The free end of a short horizontal ball screw must be held on its axis, yet be able to grow lengthwise as it warms. The other end is fixed.

- Bearing: 28 mm outside, 8 mm wide, held on the screw by its own clip. Measured from the support's outer end, it sits from 6 to 14 mm.
- From 14 mm inward the screw is 16 mm in diameter.
- The support is pushed over the bearing from the screw's free end.
- Seat: the floor of a trough 74 mm wide, 25 mm below the axis, with an M5 thread 29 mm to each side, 10 mm from the outer end. Below and above are meant as the support stands on its foot; in the machine the trough opens to the front, its floor is upright, and the screw's weight acts across it.
- Load: half the screw's weight, about 4 N, plus small misalignment forces. No thrust.
- Screw length 448 mm; warming up to 30 K.
- 120 a year, used under covers in a dusty workshop.

Growth comes first: 448 mm x 0.0000115 x 30 K = 0.15 mm. The bearing therefore needs a plain bore without a shoulder. A 28 mm seat runs through the full 20 mm thickness, leaving 6 mm on each side of the bearing. Its lead-in is on the inner face, where the bearing enters as the support is pushed on.

With so little load, 6061 is ample. The piece is milled from plate, its seat bored to H7, and then black anodised with the seat plugged. At 28.000 to 28.021 mm the bore lets the bearing's ring, 28.000 mm at most, slide as the screw grows. A coat 0.01 mm thick would close the bore by about 0.01 mm and could grip the ring.

The foot is 70 mm wide, 2 mm short of the trough's wall on each side. Two M5 screws hold it, through ears 22 mm high. Above the ears the body narrows to 38 mm and ends 18 mm over the axis, which leaves 5 mm beside the bearing and 4 mm above it.

The model, in CadQuery:

```python
"""Floating support 12.

The origin lies on the screw's axis, at this support's outer end; z runs inward along the screw, y away from the seat.
"""

import cadquery as cq

CLEARANCE = {3: 3.4, 4: 4.5, 5: 5.5, 6: 6.6, 8: 9, 10: 11, 12: 13.5}
CAP_HEAD = {3: (5.5, 2.5), 4: (7, 3), 5: (8.5, 4), 6: (10, 5), 8: (13, 6), 12: (18, 10)}  # ISO 4762: head, key
LEAD_IN = 0.5

bearing = (28, 8)  # outside, width
height = 25  # axis above the seat
crown = 18  # support above the axis
waist = 19  # half width of the support's body
half, high, offset, d = 35, 22, 29, 5  # ear: half width, height, screw's offset, screw
floating = 20  # thickness of the floating support

ear = high - height
root = offset - CAP_HEAD[d][0] / 2 - waist - 0.1

support = (
    cq.Workplane("XY")
    .polyline([
        (half, -height), (half, ear), (waist, ear), (waist, crown),
        (-waist, crown), (-waist, ear), (-half, ear), (-half, -height),
    ])
    .close()
    .extrude(floating)
)
support = support.edges("|Z and (not (<X or >X or >Y))").fillet(root)
support = support.edges("|Z and (<X or >X)").fillet(1)
support = support.edges("|Z and >Y").fillet(2)

# A bored seat with a lead-in at its top.
support = (
    support.faces(">Z").workplane(origin=(0, 0, 0))
    .cskHole(bearing[0], bearing[0] + 2 * LEAD_IN, 90)
)

# Clearance holes for the foot screws.
support = (
    support.faces("<Y").workplane(origin=(0, 0, floating / 2))
    .pushPoints([(-offset, 0), (offset, 0)])
    .hole(CLEARANCE[d])
)

result = support
```
